Unused card slots at the back of a server need a cover that keeps fingers out and lets air through. It replaces a standard PCIe bracket and fits the same seat.

Datum: the corner where the slot wall's inner face meets the shelf on top, at the slot's middle; x to the right seen from the front.

The slot is 13 wide and runs from 7 to 103 below the shelf. Neighbouring covers follow at 20.32. An M3 pan head screw goes down into the shelf at x 9.2, 6 outward from the wall. At the bottom, an upright tab 10 mm wide stands 1.0 mm inside the wall's plane. Its top is 117.4 below the shelf and the floor is at 123.8.

There is no load beyond a finger's push. Indoor air. Seven go into each case, 21,000 a year, and users take them out and refit them.

At 21,000 a year a progressive die pays. It makes the cover from 0.8 mm galvanised strip: vents, emboss, outline, then one bend.

The blade is 18.42 mm wide, which leaves 1.9 mm to its neighbour and laps the slot by 2.7 mm a side. It narrows to a tongue of 10.2 mm that ends 120 mm below the shelf. There it drops 2.6 mm behind the upright tab, with 0.2 mm of play, so one screw at the top is enough.

The top tab is offset to reach the screw and is 19.2 mm wide, 1.1 mm short of the next one. Its 4 mm hole lets the cover settle before the screw is tightened.

A flat-topped emboss, 88 x 10.2 mm and 0.5 mm high, stands into the slot and stiffens the long blade. Seventeen rows of 4.4 mm hexagons, one whole and one half in each row, open about 4 cm² for air and stop a finger.

The model, in FreeCAD:

```python
"""Slot cover. A PCIe bracket; the origin lies where its back and the underside of its tab meet."""

import FreeCAD as App
import Part
from FreeCAD import Vector
from math import cos, radians, sin

TI = 1.0
TS = 0.8
REAR_HEX = 4.4
REAR_PITCH = 5.5
RECESS_Z = (12, 64, 124)
SHELF = RECESS_Z[2] + TI
SLOT_H = 96
SLOT_Z = 70
BRACKET_W, BRACKET_L, BRACKET_SCREW = 18.42, 120, (9.2, 6)
SLOT_PANEL = (88, 10.2, 0.5)


def emboss(plane, length, width, height, r):
    """A flat-topped form with walls at 45 degrees; it rises from the plane along its normal."""
    # a straight root of the same height reaches below the plane
    l, w = length + 2 * height, width + 2 * height
    form = Part.makeBox(l, w, 2 * height, Vector(-l / 2, -w / 2, -height))
    form = form.makeFillet(r + height, [e for e in form.Edges if e.BoundBox.ZLength > height])
    form = form.makeChamfer(height, [e for e in form.Edges if e.BoundBox.ZMin > 0])
    form.Placement = plane
    return form


def honeycomb(pitch, across, lines):
    """Staggered lines of holes about 0, 0; every other line has one hole less."""
    step = pitch * sin(radians(60))
    return [((i - (across - 1 - k % 2) / 2) * pitch, (k - (lines - 1) / 2) * step) for k in range(lines) for i in range(across - k % 2)]


half, (sx, sy), z = BRACKET_W / 2, BRACKET_SCREW, SLOT_Z - SHELF

outline = [(-5.1, -BRACKET_L), (5.1, -BRACKET_L), (5.1, -116), (half, -112), (half, -3), (-half, -3), (-half, -112), (-5.1, -116)]
points = [Vector(a, 0, b) for a, b in outline]
blade = Part.Face(Part.makePolygon(points + points[:1])).extrude(Vector(0, -TS, 0))
blade = blade.makeFillet(1.5, [e for e in blade.Edges if e.BoundBox.YLength > TS / 2 and e.BoundBox.ZMax < -BRACKET_L + 0.1])


def at(y, z):
    return Vector(-6.4, y, z)


c = cos(radians(45))
profile = Part.Wire([
    Part.LineSegment(at(2, TS), at(TS, TS)).toShape(),
    Part.Arc(at(TS, TS), at(TS - 2 * TS * c, -TS + 2 * TS * c), at(-TS, -TS)).toShape(),
    Part.LineSegment(at(-TS, -TS), at(-TS, -5)).toShape(),
    Part.LineSegment(at(-TS, -5), at(0, -5)).toShape(),
    Part.LineSegment(at(0, -5), at(0, -TS)).toShape(),
    Part.Arc(at(0, -TS), at(TS - TS * c, -TS + TS * c), at(TS, 0)).toShape(),
    Part.LineSegment(at(TS, 0), at(2, 0)).toShape(),
    Part.LineSegment(at(2, 0), at(2, TS)).toShape(),
])
fold = Part.Face(profile).extrude(Vector(half + 6.4, 0, 0))

tab = Part.makeBox(19.2, 8.7, TS, Vector(3.2 - 19.2 / 2, 6.3 - 8.7 / 2, 0))
tab = tab.makeFillet(1.5, [e for e in tab.Edges if e.BoundBox.ZLength > TS / 2 and e.BoundBox.YMin > 6.3])
tab = tab.cut(Part.makeCylinder(2, TS + 2, Vector(sx, sy, -1)))

# x runs up the bracket, y across it
panel = App.Placement(Vector(0, 0, z), App.Rotation(Vector(0, 0, 1), Vector(1, 0, 0), Vector(0, 1, 0), "ZXY"))
form = emboss(panel, *SLOT_PANEL, 1)

# hexagons with a corner at the top
corner = REAR_HEX / 2 / cos(radians(30))
hexagon = [(corner * sin(radians(a)), corner * cos(radians(a))) for a in range(0, 360, 60)]
holes = []
for u, v in honeycomb(REAR_PITCH, 3, 17):
    points = [Vector(u + REAR_PITCH / 4 + a, -1, z + v + b) for a, b in hexagon]
    holes.append(Part.Face(Part.makePolygon(points + points[:1])).extrude(Vector(0, 2, 0)))
window = Part.makeBox(1.5 * REAR_PITCH, 2, SLOT_H, Vector(-0.75 * REAR_PITCH, -1, z - SLOT_H / 2))
holes = window.common(holes)

result = (
    blade.fuse([fold, tab, form])
    .cut(form.translated(Vector(0, -TS, 0)))
    .cut(holes)
    .removeSplitter()
)
Part.show(result)
```
